In a miniature circuit breaker for up to 20 A, a rocker carries the moving contact on a 2 mm stud, in a gap 1.8 wide; on a fault of up to 6 kA a striker must also knock the contact open before the rocker moves. Measured from the stud with the breaker on, it bears on a fixed silver tip, 3.6 long and 4 wide, at (-14, -4.5), a spring of 4 mm outside and 2.8 mm inside diameter pushes up with 16.8 N at (5.5, -6.2), and the rocker's 4 mm hub at (9, -1) must stop it after 10 degrees of further closing. The striker, 4.2 in diameter, rises along x = -3 from y = -8 to -5.2, and a copper braid up to 2.2 thick joins the contact's side at (-5, 0); the yearly need is 400,000.

One lever has to press, open and be struck, all in one plane, so it is stamped from 1.5 mm copper. Silver plating keeps the touching face from oxidising, which would raise its resistance.

- The spring acts 5.5 from the stud and the tip lies at 14, which gives 16.8 x 5.5 / 14 = 6.6 N on the tip.
- A prong, 1.8 wide at its root, stands inside the spring and keeps it in place.
- The tail's upper edge meets the rocker's hub after 10 degrees. That limits the overtravel when the breaker is open.
- A heel reaches down to y = -6.1. The striker meets it after 1.9 and has 0.9 left, which lifts the tip by about 0.9 x 14 / 4.6 = 2.7.
- The narrowest part between braid and tip is 2.86 x 1.5 = 4.3 mm², or 4.7 A/mm² at 20 A.
- The nose is rounded by 1.5 on both sides of its flat.

The model, in build123d:

```python
"""Moving contact."""

from math import cos, radians, sin, tan
from build123d import *

PIN_D, PIN_PLAY, PIN_BOSS = 2, 0.1, 4
ROCKER_AT = (44, 7)
CONTACT_AT = (35, 8)
CONTACT_T = 1.5
WIPE = 10
TIP_AT, TIP_SIZE = (21, 2.5), (3.6, 1, 4)
SPRING_U = 40.5
SPRING_TOP = 1.8
BLADE_BELLY, BLADE_TAIL_U, BLADE_PRONG, BLADE_NOSE = (0.5, -2.7, 1), (2, 10.5), (1.8, 1.2, 1.5), 1.5  # the moving contact, from its stud; the prong's root, tip and length
BLADE_NECK_U, BLADE_BACK = 6, [(2.6, 3, 2.5), (-3, 2.8, 3), (-16.4, -0.5, 1.2)]
BLADE_FACE_U, BLADE_THROAT = (-16, -13), (-11, -2, 1)
BLADE_ANVIL = [(-6.2, -2.3, 0.8), (-5.4, -6.1, 0.7), (-3.8, -6.1, 0.7), (-2.6, -2.6, 0.8)]  # in a breaker: the heel that the striker hits


def turned(point, angle, about=(0, 0)):
    x, y, a = point[0] - about[0], point[1] - about[1], radians(angle)
    return (about[0] + x * cos(a) - y * sin(a), about[1] + x * sin(a) + y * cos(a), *point[2:])


def plus(point, by):
    return (point[0] + by[0], point[1] + by[1], *point[2:])


def minus(point, by):
    return (point[0] - by[0], point[1] - by[1], *point[2:])


def span(size, middle=0):
    return (middle - size / 2, middle + size / 2)


def flipped(corners, sx=1, sy=1):
    return [(sx * c[0], sy * c[1], *c[2:]) for c in corners]


def both_sides(corners):
    """A half outline and its mirror image across x = 0."""
    return corners + flipped(corners, sx=-1)[::-1]


def around(corners):
    points = [Vector(c[0], c[1]) for c in corners]
    return zip(points[-1:] + points[:-1], points, points[1:] + points[:1], [c[2] if len(c) > 2 else 0 for c in corners])


def rounded(before, corner, after, r):
    """Start, middle and end of the arc that rounds a corner."""
    if r <= 0:
        return [corner]
    a, b = (before - corner).normalized(), (after - corner).normalized()
    half = radians(a.get_angle(b)) / 2
    return [corner + a * (r / tan(half)), corner + (a + b).normalized() * (r / sin(half) - r), corner + b * (r / tan(half))]


def chain(stations):
    edges = []
    for here, there in zip(stations, stations[1:]):
        if len(here) == 3:
            edges.append(Edge.make_three_point_arc(*here))
        if (there[0] - here[-1]).length > 1e-6:
            edges.append(Edge.make_line(here[-1], there[0]))
    return Wire(edges)


def sketch(corners):
    stations = [rounded(*c) for c in around(corners)]
    return Face(chain(stations + stations[:1]))


def pad(outlines, start, end, draft=0, on=Plane.XY, mode=Mode.ADD):
    """Extrudes an outline, or a list of them; with draft it narrows from start to end."""
    plane, way = on.offset(start), on.z_dir * (1 if end > start else -1)
    faces = [plane * sketch(corners) for corners in (outlines if isinstance(outlines[0], list) else [outlines])]
    if not draft:
        extrude(faces, amount=abs(end - start), dir=way, mode=mode)
        return
    prisms = [extrude(face, amount=abs(end - start), dir=way, mode=Mode.PRIVATE).solid() for face in faces]
    add([p.draft([f for f in p.faces() if abs(f.normal_at().dot(way)) < 0.5], Plane(plane.origin, z_dir=way), draft) for p in prisms], mode=mode)


def boss(at, d, start, end, draft=0, on=Plane.XY, mode=Mode.ADD):
    """A round pad at a point, or at each of a list; with draft it narrows from start to end."""
    length, way, standing = abs(end - start), on.z_dir * (1 if end > start else -1), (Align.CENTER, Align.CENTER, Align.MIN)
    with Locations([Plane(on.from_local_coords((x, y, start)), x_dir=on.x_dir, z_dir=way) for x, y in (at if isinstance(at, list) else [at])]):
        if draft:
            Cone(d / 2, d / 2 - length * tan(radians(draft)), length, align=standing, mode=mode)
        else:
            Cylinder(d / 2, length, align=standing, mode=mode)


def bore(at, d, start, end, draft=0, on=Plane.XY):
    boss(at, d, start, end, draft, on, Mode.SUBTRACT)


def contact_blade(anvil=()):
    """The spring bears between the two pivots, so it both presses the tip and opens the rocker."""
    u, v = minus((SPRING_U, SPRING_TOP), CONTACT_AT)
    (root, tip, length), face = BLADE_PRONG, TIP_AT[1] + TIP_SIZE[1] - CONTACT_AT[1]
    prong = [plus(corner, (u, v)) for corner in both_sides([(-root / 2, 0), (-tip / 2, -length, tip / 3)])]
    hub = turned(minus(ROCKER_AT, CONTACT_AT), -WIPE)[1] - PIN_BOSS / 2
    tail = [(BLADE_TAIL_U[0], v, 0.8), *prong, (BLADE_TAIL_U[1], v, 0.8), (BLADE_TAIL_U[1], hub, 0.6), (BLADE_NECK_U, hub, 1)]
    return [*((at, face, BLADE_NOSE) for at in BLADE_FACE_U), BLADE_THROAT, *anvil, BLADE_BELLY, *tail, *BLADE_BACK]


anvil = BLADE_ANVIL

with BuildPart() as contact:
    pad(contact_blade(anvil), *span(CONTACT_T))
    bore((0, 0), PIN_D + PIN_PLAY, *span(CONTACT_T))

result = contact.part
```
